At each end of its stroke an air cylinder's piston lands on the cap through this part, which takes the last 0.2 J and then a standing push of 1,963 N at 10 bar. Measured from its seat in the piston, the recess is 38.5 mm across and 2 mm deep, a 22 mm foot stands in its middle with a 24 mm shoulder above 2 mm, and the cap's flat ring, 29 to 37 mm across, must be met at 3 mm. When the stroke reverses, air arriving at the centre has to reach the whole piston face at once. The grease and air are between -20 and +80 °C, and 24,000 are needed a year.

A closed TPU ring needs no glue: its 2 mm inner flange sits under the 24 mm shoulder. The hole is 22.2 mm, so it drops over the foot.

The outside is 37.5 mm, which leaves 0.5 mm all round in the recess for the ring to bulge when squeezed. Only the outer band rises to 3 mm, from 29 mm outward, to meet the cap's flat ring.

Six gaps, 1.5 mm wide, cut this band into pads. Without them the band would seal against the cap, and the air would start on the middle of the piston only. The pads keep about 375 mm², so the standing push gives 1,963 / 375 = 5.2 MPa.

Injection moulding suits 24,000 a year. The back is flat and carries the parting line, and 5° of draft lets the ring leave the mould.

The part in build123d (millimetres):

```python
"""Bumper."""

from functools import cache
from math import radians, tan
from build123d import *

DRAFT = 1
BUMPER_D, BUMPER_PAD_ID, BUMPER_SUNK, BUMPER_PROUD, BUMPER_DRAFT = 37.5, 29, 2, 1, 5
BUMPER_GAPS, BUMPER_GAP_W = 6, 1.5
RING_PLAY = 0.2
SPEAR_FOOT_D = 22


def lean(length, angle=DRAFT):
    return length * tan(radians(angle))


def turned(*outline):
    """A solid of revolution about z, from its outline of (radius, z)."""
    with BuildPart() as solid:
        with BuildSketch(Plane.XZ):
            Polygon(*outline, align=None)
        revolve(axis=Axis.Z)
    return solid.part


@cache
def make_bumper():
    """A closed ring that lies on z = 0, on the piston. Its pads meet the cap's solid land; the gaps between them let the air reach the whole piston."""
    hole, rim, pad, top = (SPEAR_FOOT_D + RING_PLAY) / 2, BUMPER_D / 2, BUMPER_PAD_ID / 2, BUMPER_SUNK + BUMPER_PROUD
    with BuildPart() as bumper:
        add(turned((hole, 0), (rim, 0), (rim - lean(top, BUMPER_DRAFT), top), (pad, top), (pad - lean(BUMPER_PROUD, BUMPER_DRAFT), BUMPER_SUNK),
                   (hole + lean(BUMPER_SUNK, BUMPER_DRAFT), BUMPER_SUNK)))
        with Locations((0, 0, BUMPER_SUNK)), PolarLocations(0, BUMPER_GAPS):
            Box(BUMPER_D, BUMPER_GAP_W, BUMPER_PROUD, align=(Align.MIN, Align.CENTER, Align.MIN), mode=Mode.SUBTRACT)
    return bumper.part


result = make_bumper()
```
